The turn counter of a pedal exerciser needs a case that sits in an opening of 48.9 x 44.6 mm in the housing's roof, which falls away by 2 degrees to both sides of the middle; 1 mm downhill of the opening's middle, each side wall has a ledge 8 mm long and 1 mm deep, 11.8 mm below the roof's middle line, and a small screwdriver can reach the rear one. Along the slope from the same middle the case holds a 28 x 29 x 2.2 mm display at -7 mm, a 9 x 13 mm push button at 16.5 mm, and a 44 x 40 x 1.6 mm board with holes at -16.5 and 10.5 mm, 17.2 mm to either side, with two rubber contact strips, 2 x 32 mm and 6 mm high, pressed to 5.1 mm between the board and the display's contacts, which lie 1.1 mm below its face. Four 2.2 x 6.5 mm tapping screws hold the board. Since a coin cell sits on the board, a 90 N pull must not free the case; 100,000 are needed a year.

A child's pull must fail and a screwdriver must succeed, so the case has two catches with square barbs, 7 mm wide and 0.9 mm deep. A square face doesn't cam out under a pull. Each catch bends over 11.2 mm from a 1.6 mm root, a strain of about 1.7% on the way in, which ABS takes. Slots on both sides free it from the wall.

The catches get their thickness from a 90 N pull on one grip. The case then tips on the rim's far edge, and the near catch alone holds 90 x 50.5 / 46.8 = 97 N. Just above its barb that catch is 1.5 mm thick, and the ledge bears at least 0.85 mm off its middle: 9.2 MPa of tension and 31.4 MPa of bending make 41 MPa, where ABS yields at about 45 MPa. A catch of 1.4 mm at the root and 1.07 mm at the barb would bend in more easily, but would see 59 MPa and miss the 90 N.

The rim, 52.5 x 49 mm, lies on the roof and is cut to its 2 degree fall. Two grips stand 1.5 mm out at the sides, to tilt the case out once a catch is pressed.

Inside, a fence locates the display, with slots that keep the contact strips upright. Four posts take the board's screws, which also squeeze the strips. The top is 1.8 mm thick, with a window of 22 x 26.5 mm that covers the display's edges. The case is moulded open below, with small slides only for the barbs.

The model, in FreeCAD:

```python
"""Counter case. x runs downhill from the opening's middle, z up from the case's top face, 3 mm above the roof's middle line."""

from math import radians, tan
import FreeCAD as App
import Part
from FreeCAD import Vector

APEX_R = 30
HALF = 24.5
DRAFT = 2
COUNTER_V = 33
CASE_L = 52.5
CASE_RIM = 3.8
CASE_SKIN = 1.8
CASE_WALL = 1.5
BOX_L = 48
BOX_W = 44.4
CATCH_X = 1
CATCH_W = 7
BARB_Z = -15
BARB = 0.9
LCD_X = -7
LCD_L = 28
LCD_W = 29
STRIP_W = 2
STRIP_L = 32
KEY_X = 16.5
KEY_L = 9
KEY_W = 13
BOARD_T = 1.6
BOARD_Z = -8
BOARD_SCREWS = [(x, y) for x in (-16.5, 10.5) for y in (-17.2, 17.2)]  # beside the contact strips' ends
STRIP_X = [LCD_X + way * (LCD_L - STRIP_W) / 2 for way in (-1, 1)]
UP = Vector(0, 0, 1)


def joined(arcs):
    """A closed wire of arcs with straight lines between them."""
    edges = []
    for arc, following in zip(arcs, arcs[1:] + arcs[:1]):
        start = arc.valueAt(arc.LastParameter)
        end = following.valueAt(following.FirstParameter)
        edges += [arc, Part.makeLine(start, end)]
    return Part.Wire(edges)


def rectangle(length, width, centre):
    """A rectangle with sharp corners."""
    x, y = length / 2, width / 2
    corners = [(x, y), (-x, y), (-x, -y), (x, -y), (x, y)]
    return Part.makePolygon([centre + Vector(a, b, 0) for a, b in corners])


def rounded(length, width, radius, centre):
    """A rectangle with rounded corners."""
    x, y = length / 2 - radius, width / 2 - radius
    corners = [(x, y), (-x, y), (-x, -y), (x, -y)]
    return joined(
        [
            Part.makeCircle(radius, centre + Vector(a, b, 0), UP, 90 * i, 90 * i + 90)
            for i, (a, b) in enumerate(corners)
        ]
    )


def slot(length, width, centre):
    """A slot with round ends, long in y."""
    reach = Vector(0, (length - width) / 2, 0)
    return joined(
        [
            Part.makeCircle(width / 2, centre + reach, UP, 0, 180),
            Part.makeCircle(width / 2, centre - reach, UP, 180, 360),
        ]
    )


def tapered_block(length, width, centre, height, taper, radius=0):
    """A block that narrows from its base at centre; a negative height goes down."""
    inset = abs(height) * tan(radians(taper))
    end = centre + Vector(0, 0, height)
    if radius:
        wires = [
            rounded(length, width, radius, centre),
            rounded(length - 2 * inset, width - 2 * inset, radius - inset, end),
        ]
    else:
        wires = [
            rectangle(length, width, centre),
            rectangle(length - 2 * inset, width - 2 * inset, end),
        ]
    return Part.makeLoft(wires, True, True)


def tapered_post(length, width, centre, height, taper):
    """A slot-shaped post that narrows from its base at centre."""
    inset = abs(height) * tan(radians(taper))
    end = centre + Vector(0, 0, height)
    wires = [slot(length, width, centre), slot(length - 2 * inset, width - 2 * inset, end)]
    return Part.makeLoft(wires, True, True)


def under_rim():
    """The housing's roof, which falls away from its middle by 2 degrees."""
    ridge = APEX_R - COUNTER_V
    eaves = ridge - CASE_L * tan(radians(DRAFT))
    outline = [(0, ridge), (CASE_L, eaves), (-CASE_L, eaves), (0, ridge)]
    wire = Part.makePolygon([Vector(-CASE_L, y, z) for y, z in outline])
    return Part.Face(wire).extrude(Vector(2 * CASE_L, 0, 0))


wall, tip = BOX_W / 2, BARB_Z - 2.2

case = tapered_block(CASE_L, 2 * HALF, Vector(0, 0, -CASE_RIM), CASE_RIM, 2, radius=2)
grips = tapered_block(  # finger grips
    24, 2 * HALF + 3, Vector(LCD_X + 3, 0, -CASE_RIM), CASE_RIM, 2, radius=4
)
case = case.fuse(grips).removeSplitter()
case = case.makeChamfer(0.5, [edge for edge in case.Edges if edge.BoundBox.ZMin > -0.01])
case = case.cut(under_rim())

box = tapered_block(
    BOX_L, BOX_W, Vector(0, 0, -CASE_SKIN), BOARD_Z - BOARD_T + CASE_SKIN, 0.6, radius=2
)
case = case.fuse(box).removeSplitter()

# the cavity is drawn at its wide, open end
flare = -BOARD_Z * tan(radians(1))
cavity = tapered_block(
    BOX_L - 2 * CASE_WALL - 0.3 + 2 * flare,
    BOX_W - 2 * CASE_WALL - 0.3 + 2 * flare,
    Vector(0, 0, BOARD_Z - CASE_SKIN),
    -BOARD_Z,
    1,
    radius=0.5 + flare,
)
case = case.cut(cavity)

# posts for the board, and a fence round the LCD with slots for the strips' ends
fence_h = BOARD_Z + CASE_SKIN
posts = [
    tapered_post(6.2, 4.6, Vector(x, y * 1.05, -CASE_SKIN), fence_h, 0.6)
    for x, y in BOARD_SCREWS
]
fence = tapered_block(
    LCD_L + 3.2, LCD_W + 2.8, Vector(LCD_X - 0.2, 0, -CASE_SKIN), fence_h, 0.6
)
fence_ends = [
    tapered_block(STRIP_W + 3.6, STRIP_L + 2.8, Vector(x, 0, -CASE_SKIN), fence_h, 0.6)
    for x in STRIP_X
]
fence = fence.multiFuse(fence_ends + posts).removeSplitter()
case = case.fuse(fence).removeSplitter()

flare = -fence_h * tan(radians(0.6))
lcd = tapered_block(
    LCD_L + 0.3 + 2 * flare,
    LCD_W + 0.3 + 2 * flare,
    Vector(LCD_X, 0, BOARD_Z),
    -fence_h,
    0.6,
)
slots = [
    tapered_block(
        STRIP_W + 0.3 + 2 * flare,
        STRIP_L + 0.3 + 2 * flare,
        Vector(x, 0, BOARD_Z),
        -fence_h,
        0.6,
    )
    for x in STRIP_X
]
case = case.cut(lcd.multiFuse(slots).removeSplitter())

for x, y in BOARD_SCREWS:
    case = case.cut(Part.makeCone(0.9, 0.8, -BOARD_Z, Vector(x, y, BOARD_Z - CASE_SKIN)))

# two square catches, to keep the coin cell from being reached without a tool; 1.5 thick at the barb, for 90 N on one grip
gap_l, gap_w = CATCH_W + 2.4, 4 * CASE_WALL
for side in (-1, 1):
    corner = Vector(CATCH_X - gap_l / 2, side * wall - gap_w / 2, -CASE_RIM + BOARD_Z)
    case = case.cut(Part.makeBox(gap_l, gap_w, -BOARD_Z, corner))
outline = [
    (wall - 1.6, -CASE_RIM),
    (wall - 1.48, tip),
    (wall, tip),
    (wall + BARB, BARB_Z - 0.4),
    (wall + BARB, BARB_Z),
    (wall, BARB_Z),
    (wall, -CASE_RIM),
    (wall - 1.6, -CASE_RIM),
]
catch = Part.Face(
    Part.makePolygon([Vector(CATCH_X - CATCH_W / 2, y, z) for y, z in outline])
).extrude(Vector(CATCH_W, 0, 0))
case = case.fuse(catch).fuse(catch.mirror(Vector(0, 0, 0), Vector(0, 1, 0))).removeSplitter()

lcd_window = Part.Face(rounded(LCD_L - 6, LCD_W - 2.5, 1, Vector(LCD_X, 0, 0))).extrude(
    Vector(0, 0, -CASE_SKIN)
)
key_window = Part.Face(rounded(KEY_L + 0.5, KEY_W + 0.5, 1.25, Vector(KEY_X, 0, 0))).extrude(
    Vector(0, 0, -CASE_SKIN)
)
result = case.cut(lcd_window).cut(key_window).removeSplitter()
Part.show(result)
```
